This is the swivel at the root of a robot thumb. It turns ±45° about one axis (y) and carries the hinge pin of the thumb's first link.

From the centre of the swivel, with z toward the thumb: two 6 × 10 × 3 bearings lie at y = ±8 to ±11, in housings that start at y = ±7.4. The hinge pin is 2 mm thick, runs along x, and passes y = −3, z = 8. The link's fork leaves 8 mm between its cheeks and swings from −15° to 60°.

A return pulley sits on the +y end, from y = 11 to 14.6, and must not slip under 104 N mm. Both ends take an M2 screw that clamps the bearing or pulley.

Two tendons, up to 76 N each, come from fixed mouths at x = ±1.6, y about −5, z = −5.6, and go on to the link. They must not pull the swivel sideways. The link's return cord is tied off here, behind the hinge. One per hand, 20 a year.

The return pulley twists one stub all the time, which could part a filament print's layers. The block is therefore powder-printed in PA12, which is nearly as strong in every direction.

Two 5.8 mm stubs fit the bearings. The +y stub goes on with two flats 4.2 mm apart, which key the pulley. At 104 N mm they see roughly 5 MPa of shear.

The body is 7.4 mm wide, which leaves 0.3 mm to each cheek of the fork, and an 11 mm hub surrounds the hinge pin.

The tendon slot is 2.2 mm wide near the hinge and fans out to the body's full width toward the palm. It starts to open close to the swivel axis, so the tendons bend there and keep only a short sideways arm as the block turns. It is still too long: the slot leaves each 0.8 mm cord up to about 0.8 mm of arm, and 76 N on that turns the swivel with some 60 N mm, more than the 49 N mm with which the thumb's return spring starts. The tendons do pull the swivel sideways, so this need is missed. The slot must narrow to 1.2 mm down to the swivel axis (z = 0) and fan out only from there, with the two tendons one behind the other in its 2.5 mm depth. That leaves each an arm of 0.2 mm at most, or 15 N mm, which the spring outweighs even with the thumb's own 21 N mm of weight added.

The return cord lies in a groove behind the hub. It passes through a 1.4 mm hole to a 2.6 mm pocket that sinks its knot.

The model, in build123d:

```python
"""Thumb block."""

import math
from collections import namedtuple
from functools import cache
from build123d import *

ADD, CUT, TRIM = Mode.ADD, Mode.SUBTRACT, Mode.INTERSECT
SIDES = (1, -1)  # the two ends of an axis; along y, back and front
FAR = 200  # beyond any piece
PLAY = 0.3  # between printed faces that move
LEAD_IN = 0.3
TIGHT = 0.05
PIN_TIGHT = 0.01
SLIP = 0.2
LIP, CHEEK = 0.6, 1  # shoulder behind a splay bearing; closed ring behind a finger bearing
M2_PILOT = 1.6
STUB_PILOT = 4.6
OPEN_PILOT = 6  # in the thumb block, whose front one runs out into the tendons' slot
CORD, CORD_HOLE, KNOT = 0.8, 1.4, 2.6
Bearing = namedtuple("Bearing", "name bore outside wide race grams")  # race: outside of the inner ring
FINGER_BEARING = Bearing("692ZZ", 2, 6, 3, 3.2, 0.4)
SPLAY_BEARING = Bearing("MR106ZZ", 6, 10, 3, 7.2, 0.7)
Joint = namedtuple("Joint", "bearing span hub groove sweep")  # width over the bearings, hub radius, radius of a cord in its groove, range
KNUCKLE = Joint(FINGER_BEARING, 16, 4.6, 5.2, 90)
SLOT = 2.2
SPLAY_Y = 11
FLEX_Y, FLEX_Z, BLOCK_R, BLOCK_HUB = -3, 8, 5, 5.5
BLOCK_CORD_Y, BLOCK_KNOT_Z = 4.4, -2
THUMB_PULLEY_Y = (11.4, 14.6)
STUB_FLATS = 4.2
THUMB_FAN = [(1.5, -0.4), (4.5, -2), (4.5, -6)]  # the slot opens from close to the swivel axis, which keeps the tendons' sideways arm under 1 mm
HERE = Location()
X, Y, Z = Vector(1, 0, 0), Vector(0, 1, 0), Vector(0, 0, 1)


def spot(frame, *point):
    return (frame * Pos(*point)).position


def way(frame, direction):
    return spot(frame, direction) - frame.position


def facing(at, direction, x_dir=None):
    return Location(Plane(at, x_dir=x_dir, z_dir=direction))


def block(xs, ys, zs, mode=ADD, at=HERE):
    with Locations(at * Pos(min(xs), min(ys), min(zs))):
        Box(abs(xs[1] - xs[0]), abs(ys[1] - ys[0]), abs(zs[1] - zs[0]), align=Align.MIN, mode=mode)


def peg(a, b, d, mode=ADD, at=HERE):
    run = Vector(b) - Vector(a)
    with Locations(at * facing(a, run)):
        Cylinder(d / 2, run.length, align=(Align.CENTER, Align.CENTER, Align.MIN), mode=mode)


def hole(a, b, d, at=HERE):
    peg(a, b, d, CUT, at)


def lead_in(mouth, inward, d, at=HERE):
    with Locations(at * facing(Vector(mouth) - Vector(inward) * LEAD_IN, inward)):
        Cone(d / 2 + 2 * LEAD_IN, d / 2 - LEAD_IN, 3 * LEAD_IN, align=(Align.CENTER, Align.CENTER, Align.MIN), mode=CUT)


def outline(points, radius=0):
    with BuildSketch(mode=Mode.PRIVATE) as sketch:
        Polygon(*points, align=None)
        if radius:
            fillet(sketch.vertices(), radius)
    return sketch.sketch


def slab(sketch, axis, span, mode=ADD, at=HERE):
    """Extrudes a sketch between two stations of an axis: (y, z) along X, (x, z) along Y, (x, y) along Z."""
    plane = {"x": Plane.YZ, "y": Plane.XZ, "z": Plane.XY}[axis]
    along = {"x": X, "y": Y, "z": Z}[axis]
    extrude(at * Pos(along * min(span)) * plane.location * sketch, amount=abs(span[1] - span[0]), dir=way(at, along), mode=mode)


def bearing_of(angle, radius):
    """(y, z) at an angle from a link's direction toward its pad."""
    return -radius * math.sin(math.radians(angle)), radius * math.cos(math.radians(angle))


def fan(start, end, radius=30):
    return [(0, 0), *(bearing_of(start + (end - start) * k / 6, radius) for k in range(7))]


def gap(joint):
    """Half the room between a fork's cheeks."""
    return joint.span / 2 - joint.bearing.wide - CHEEK


def pin_hole(joint, at=HERE, tight=PIN_TIGHT):
    hole((-15, 0, 0), (15, 0, 0), joint.bearing.bore - tight, at)
    for side in SIDES:
        lead_in((side * (gap(joint) - PLAY), 0, 0), -side * X, joint.bearing.bore, at)


CRADLE_IN = SPLAY_Y - SPLAY_BEARING.wide - LIP
FLEX = Pos(0, FLEX_Y, FLEX_Z)


def stub_flats(grow=0):
    with BuildSketch(mode=Mode.PRIVATE) as key:
        Circle((SPLAY_BEARING.bore - SLIP + grow) / 2)
        Rectangle(FAR, STUB_FLATS + grow, mode=TRIM)
    return key.sketch


def stub_faces(keyed):
    """Where the heads of a block's two screws bear, behind and in front."""
    return THUMB_PULLEY_Y[1] if keyed else SPLAY_Y, SPLAY_Y


def swivel_block(mouth, keyed=False):
    """Splays about y on two stubs, and carries the flexion pin. mouth: one side of the tendon's slot, where it opens toward the palm."""
    half, deep = gap(KNUCKLE) - PLAY, CRADLE_IN - PLAY
    with BuildPart() as part:
        peg((0, -deep, 0), (0, deep, 0), 2 * BLOCK_R)
        slab(outline([(-deep, 0), (deep, 0), (deep, 4), (1.5, 6.2), (-deep, FLEX_Z)]), "x", (-half, half))
        peg((-half, 0, 0), (half, 0, 0), 2 * BLOCK_HUB, at=FLEX)
        block((-half, half), (-deep, deep), (-FAR, FAR), TRIM)
        for side in SIDES:
            peg((0, side * deep, 0), (0, side * (CRADLE_IN + LIP), 0), SPLAY_BEARING.race)
            peg((0, side * deep, 0), (0, side * (SPLAY_Y - SLIP), 0), SPLAY_BEARING.bore - SLIP)
        if keyed:
            slab(stub_flats(), "y", (SPLAY_Y - SLIP, THUMB_PULLEY_Y[1] - SLIP))
        chamfer(part.edges().group_by(Axis.Y)[0] + part.edges().group_by(Axis.Y)[-1], LEAD_IN)
        for side, face in zip(SIDES, stub_faces(keyed)):
            hole((0, side * face, 0), (0, side * (face - (OPEN_PILOT if keyed else STUB_PILOT)), 0), M2_PILOT)
        with BuildSketch(mode=Mode.PRIVATE) as groove:  # behind for the return cord, in front for the long tendon
            Polygon(*fan(-110, 60, 8), align=None)
            Circle(KNUCKLE.groove - CORD / 2, mode=CUT)
            Polygon((-1.8, 9), (-1.8, 0), (-1, -4), (-9, -4), (-9, 9), align=None)
        slab(groove.sketch, "x", (-SLOT / 2, SLOT / 2), CUT, FLEX)
        flank = [(SLOT / 2, 5), *mouth]
        slab(outline([*flank[::-1], *((-x, z) for x, z in flank)]), "y", (-5.9, -3.4), CUT)
        hole((0, BLOCK_CORD_Y, -6), (0, BLOCK_CORD_Y, 7), CORD_HOLE)
        hole((0, BLOCK_CORD_Y, -6), (0, BLOCK_CORD_Y, BLOCK_KNOT_Z), KNOT)  # the return cord's knot lies below the barrel's face
        pin_hole(KNUCKLE, FLEX, TIGHT if keyed else PIN_TIGHT)  # nylon takes a tighter fit
    return part.part


@cache
def make_thumb_block():
    return swivel_block([(SLOT / 2, 0.6), *THUMB_FAN], keyed=True)


result = make_thumb_block()
```
